- Job: carry patch cables upright between two 33U racks and join the racks; at a row's end it hangs on one.
- Datum: bottom of the lowest rack unit, at the uprights' front face.
- Uprights: side faces 95 mm apart and 30 mm deep. Holes of 7 mm lie 15 mm behind the front, at heights of 22.225 mm and every 44.45 mm above, 33 in all.
- Room: heights from -6 to 1,473 mm, within the side faces' depth; cables may stand forward. Serve all 33 units.
- Fixings: M6 screws, with nuts on this part's side; racks up to 4 mm out of level.
- Cables: two 35 mm bundles, tied every 250 mm or closer with 8 mm ties; 30 x 25 mm plugs cross front to rear.
- Loads: 250 N of cable downward; 150 N by hand at any tie or opening.
- Edges at ties and crossings: R0.4 or more.
- Mass: 2.2 kg at most.
- Finish: paint, with an earth bond to each rack through one of the M6 screws.
- Indoors, dry; 12,000 a year.

A flat face with two flanges folded back needs only one piece: cables in front, nuts behind. It is 1.5 mm DC01 steel, punched flat and roll formed, since the yearly total is 17,600 m. Paint covers it except for a bare land of 20 x 14 mm inside each flange, round the lowest screw slot. There a toothed washer on the land, under the nut, and another on the rack, under the screw's head, make the earth bond.

Rows repeat every 222.25 mm, the largest whole number of rack units under 250 mm. Each has four tie slots and a screw slot in either flange, so tie loads arrive level with the screws. All slots are 12 x 7 mm, for M6 screws with height adjustment and for 8 mm ties.

Six 140 x 50 mm windows pass plugs beside one bundle and leave 82 mm bridges. A 150 N pull at mid-width gives 150 x 89 / 4 / 30.8 = 108 MPa, against a yield of about 200 MPa. Windows and tie slots have R0.5 edges.

Screw slots 13 mm behind the face set it 2 mm behind the uprights' front. On one rack, a hand load on the free side can bend the sheet; 2 mm steel is too heavy.

CAD program (FreeCAD, mm):

```python
"""Channel, laid flat: X points up the rack and Z to the front.

The origin is at mid-length, midway between the uprights and at the flanges' rear edges.
The bottom of the lowest rack unit is at X = -733.4, the uprights' front face at Z = 24.
"""

import FreeCAD as App
import Part
from FreeCAD import Vector

U = 44.45  # rack unit, EIA-310
LENGTH = 33 * U  # stands outside the posts with both ends free, so it takes no panel relief
WIDTH = 95
DEPTH = 22
THICKNESS = 1.5  # sheet gauge
BEND_R = THICKNESS  # inside radius
EDGE_R = 0.5  # brushed onto the edges that cables and ties pass over
ROWS = 7
ROW_PITCH = 5 * U
WINDOW_L = 140
WINDOW_W = 50
WINDOW_R = 10
SLOT_L = 12
SLOT_W = 7
TIE_SLOTS = 4
TIE_PITCH = 20
SCREW_DROP = 13  # web's face to the middle of the flange slots


def rounded_bar(width, depth, radius):
    """Full-length bar standing on Z = 0, with its two long top edges rounded."""
    bar = Part.makeBox(LENGTH, width, depth, Vector(-LENGTH / 2, -width / 2, 0))
    edges = [
        e for e in bar.Edges
        if e.BoundBox.XLength > LENGTH / 2 and e.CenterOfMass.z > depth / 2
    ]
    return bar.makeFillet(radius, edges)


def centred(count, pitch):
    """Positions of a row centred on zero."""
    return [(i - (count - 1) / 2) * pitch for i in range(count)]


# Web and two flanges
inside = rounded_bar(WIDTH - 2 * THICKNESS, DEPTH - THICKNESS, BEND_R)
channel = rounded_bar(WIDTH, DEPTH, BEND_R + THICKNESS).cut(inside)

# Slot outline, centred on the origin and long in X
x = (SLOT_L - SLOT_W) / 2
r = SLOT_W / 2
slot = Part.Face(Part.Wire([
    Part.LineSegment(Vector(-x, -r, 0), Vector(x, -r, 0)).toShape(),
    Part.Arc(Vector(x, -r, 0), Vector(x + r, 0, 0), Vector(x, r, 0)).toShape(),
    Part.LineSegment(Vector(x, r, 0), Vector(-x, r, 0)).toShape(),
    Part.Arc(Vector(-x, r, 0), Vector(-x - r, 0, 0), Vector(-x, -r, 0)).toShape(),
]))

# Cable windows and tie slots in the web
window = Part.makeBox(
    WINDOW_L, WINDOW_W, THICKNESS, Vector(-WINDOW_L / 2, -WINDOW_W / 2, DEPTH - THICKNESS)
)
window = window.makeFillet(
    WINDOW_R, [e for e in window.Edges if e.BoundBox.ZLength > THICKNESS / 2]
)
windows = [window.translated(Vector(x, 0, 0)) for x in centred(ROWS - 1, ROW_PITCH)]
tie_slot = slot.extrude(Vector(0, 0, THICKNESS))
tie_slots = [
    tie_slot.translated(Vector(x, y, DEPTH - THICKNESS))
    for x in centred(ROWS, ROW_PITCH)
    for y in centred(TIE_SLOTS, TIE_PITCH)
]
channel = channel.cut(windows + tie_slots)
web = [
    face for face in channel.Faces
    if isinstance(face.Surface, Part.Plane)
    and abs(face.Surface.Axis.z) > 0.99
    and face.CenterOfMass.z > DEPTH / 2
]
edges = [
    edge
    for face in web
    for wire in face.Wires
    if not wire.isSame(face.OuterWire)
    for edge in wire.Edges
]
channel = channel.makeFillet(EDGE_R, edges)

# Screw slots in both flanges
screw_slot = (
    slot.rotated(Vector(0, 0, 0), Vector(1, 0, 0), 90)
    .translated(Vector(0, -WIDTH / 2, DEPTH - SCREW_DROP))
    .extrude(Vector(0, WIDTH, 0))
)
screw_slots = [screw_slot.translated(Vector(x, 0, 0)) for x in centred(ROWS, ROW_PITCH)]

result = channel.cut(screw_slots)
Part.show(result)
```
